We need a seal for the battery hatch at the rear of a robot mower. The opening in the tub is 128 mm wide and 76.4 mm high, with corners of radius 2. A flat land about 3 mm wide runs round it. The hatch is flat there and stops on four screw posts, which leave a gap of 1.6 mm between the two faces. The posts, and the hatch's lower lip, begin about 5 mm outside the opening's edge. The hatch has a rim that enters the opening with 0.3 mm of play, so nothing may stand inside the edge. Grounds staff open it to change batteries, and the machine is hosed down (IP56). Both faces are moulded plastic and may be slightly uneven. 3,000 a year.

The gap is fixed by the posts, so the seal must fill 1.6 mm on uneven plastic without pushing the hatch open. Soft closed-cell foam does that and doesn't soak up water. I take a sheet 3 mm thick, which is squeezed by 1.4 mm, nearly half.

The inner edge follows the opening, 128 by 76.4 mm, so the hatch's rim passes. The ring is 4.5 mm wide. That covers the 3 mm land with some room for misplacing, and stays 0.5 mm clear of the posts and the lip. Outside it measures 137 by 85.4 mm.

A flat ring with no holes can be cut in one stroke with a steel-rule die.

A loose ring could slip off the hatch's rim when staff change batteries, and get lost or go back askew. So I order the sheet with a self-adhesive backing on one face, of a grade that holds on polypropylene, which the hatch is moulded in. The ring is stuck to the clean, dry hatch, round its rim, which guides it into place. The other face is bare foam, so it comes away from the tub with the hatch.

The model, in CadQuery:

```python
"""Hatch gasket, lying flat: x runs across the opening and y up it. The origin is midway across, 104.6 below the opening's lower edge."""

import cadquery as cq

HATCH = (-64, 64, 104.6, 181)
HATCH_R = 2
GASKET_W = 4.5
GASKET_T = 3  # one face is self-adhesive, for the hatch; the ring is alike from both sides, so either will do


def pad(by=0):
    """The hatch opening as a solid of the gasket's thickness, its outline moved outward by `by`."""
    u0, u1, v0, v1 = HATCH
    return (
        cq.Workplane("XY")
        .center((u0 + u1) / 2, (v0 + v1) / 2)
        .rect(u1 - u0 + 2 * by, v1 - v0 + 2 * by)
        .extrude(GASKET_T)
        .edges("|Z")
        .fillet(HATCH_R + by)
    )


result = pad(GASKET_W).cut(pad())
```
